Design the foot and bumper for the tip of a quadcopter's arm. One shape must serve all four arms.

Measure from the rotor's axis, s outward along the arm and w across. The arm is 6 mm thick. Its half width is 10.1 mm at s = 3.5, 8.3 mm at s = 10 and 1.4 mm at the tip, s = 17.5. The motor stands on top, so nothing may rise above the arm's upper face. Two of the motor's M3 button screws, with heads 5.7 mm across, come up from below at s = 5.7, w = ±5.7, and must stay tight.

Other hardware on the craft hangs 5.2 mm below the arms' underside and must not touch flat ground. The loaded craft weighs 950 g and may fall flat from 1 m, about 9 J over four feet. Expect kerbs, gravel and wet grass. 8,000 a year.

It has to give in a crash and recover, so I mould it in TPU. At 8,000 a year a mould is easily justified.

A rim about 1.5 mm thick wraps the arm's tip up to its upper face and takes blows from the side. Below, the body tapers to a sole 9 mm under the arm, which leaves 3.8 mm beneath the lowest hardware. A rib runs down the outer end and stiffens it. Whether it absorbs the fall needs a drop test.

TPU creeps under a screw head, so each screw seats on a steel sleeve, 4.5 mm across and 2 mm long, pressed in a 4.4 mm hole. The floor there is 2.15 mm thick: the screw squeezes it by 0.15 mm and then stops on steel. Wells 6.2 mm wide take the heads.

The mould parts at the arm's underside. The pocket leans 1 degree for release and has 0.1 mm of play round the arm.

Each flank runs straight from rim to sole. A step cut into it under the rim would leave the rim hanging there by a web 0.4 mm thick, which a kerb can tear, and the ledge below it, about 0.5 mm wide, would keep the mould's lower half from drawing off cleanly. With a plain flank the rim's root is about 1.5 mm thick, and nothing catches.

The model, in build123d:

```python
"""Arm guard."""

import math
from build123d import *

BOTTOM_Z = 6.5
PLATE_T = 2.5
ARM_T = 6
ARM_Z = BOTTOM_Z + PLATE_T
DECK_Z = ARM_Z + ARM_T
SLEEVE_HOLE = 4.4
SHORT_SLEEVE = 2
SLEEVE_SQUEEZE = 0.15
DRAFT = 1
ARM_HEAD = [(-17, 5.7), (-12, 6.8), (-7.5, 9.9), (-3.5, 10.1), (0, 9), (3.5, 10.1), (10, 8.3), (17.5, 1.4)]
MOTOR_PCD = 16
GUARD_RIM = [(2.5, 11.7), (4, 11.8), (10.8, 9.8), (19, 2.4)]
GUARD_RIB = [(18, 1.7, DECK_Z), (19.7, 1.6, DECK_Z), (18, 1.85, ARM_Z), (19.9, 1.75, ARM_Z), (19.8, 1.7, 7.6), (11, 1.5, 0.3), (12.3, 1.5, 0.3)]
GUARD_SOLE = [(7.5, 5.5), (10.5, 5.5), (11.5, 2.5)]
GUARD_FLOOR, GUARD_PLAY, GUARD_HEEL_Z, GUARD_TOE_Z = SHORT_SLEEVE + SLEEVE_SQUEEZE, 0.1, 5.5, 8
SCREW_HEAD_ROOM = 6.2


def both(half):
    """A whole outline from the half at +y."""
    return [*half, *((x, -y) for x, y in reversed(half))]


def pairs(points):
    """Each point and its mirror image across the centre plane."""
    return [(p[0], side * p[1], *p[2:]) for p in points for side in (-1, 1)]


def polar(r, angle, centre=(0, 0)):
    return centre[0] + r * math.cos(math.radians(angle)), centre[1] + r * math.sin(math.radians(angle))


def level(z):
    return Plane.XY.offset(z)


def outline(points, plane=Plane.XY, radius=0, grow=0):
    with BuildSketch(plane) as sketch:
        Polygon(*points, align=None)
        if radius:
            fillet(sketch.vertices(), radius)
        if grow:
            offset(amount=grow, kind=Kind.ARC if radius else Kind.INTERSECTION)
    return sketch.sketch


def discs(centres, d, plane=Plane.XY):
    with BuildSketch(plane) as sketch:
        with Locations(*centres):
            Circle(d / 2)
    return sketch.sketch


def faceted(points):
    """The symmetric faceted body that spans (x, half width, z) corners."""
    with BuildPart() as part:
        ConvexPolyhedron(pairs(points))
    return part.part


MOTOR_HOLES = [polar(MOTOR_PCD / 2, a) for a in (45, -45, 135, -135)]


def guard_pocket():
    """The room for the arm's head, and the coring of the foot under it."""
    with BuildPart() as part:
        extrude(outline(both([(0, ARM_HEAD[-3][1]), *ARM_HEAD[-3:]]), level(ARM_Z), grow=GUARD_PLAY), ARM_T + 1, taper=-DRAFT)
        add(faceted([(9.5, 2.6, ARM_Z), (14.5, 1.6, ARM_Z), (9.8, 2.2, 3), (12, 1.2, 3)]))
    return part.part


rim = [(s + 0.15 * (s < 3) - 0.15 * (s > 15), w - 0.15, DECK_Z) for s, w in GUARD_RIM]
waist = [(s, w, ARM_Z) for s, w in GUARD_RIM]
chin = [(GUARD_RIM[0][0] + 0.1, GUARD_RIM[0][1] - 0.8, GUARD_HEEL_Z), (GUARD_RIM[-1][0] - 0.1, GUARD_RIM[-1][1] - 0.1, GUARD_TOE_Z)]
with BuildPart() as part:
    add([faceted(rim + waist + chin + [(s, w, 0) for s, w in GUARD_SOLE]), faceted(GUARD_RIB)])
    add(guard_pocket(), mode=Mode.SUBTRACT)
    with BuildSketch(level(ARM_Z - GUARD_FLOOR)):
        with Locations(*((s - 2, w) for s, w in MOTOR_HOLES[:2])):
            SlotCenterToCenter(4, SCREW_HEAD_ROOM)
    extrude(amount=-ARM_Z, taper=-DRAFT, mode=Mode.SUBTRACT)
    extrude(discs(MOTOR_HOLES[:2], SLEEVE_HOLE), ARM_Z, mode=Mode.SUBTRACT)

result = part.part
```
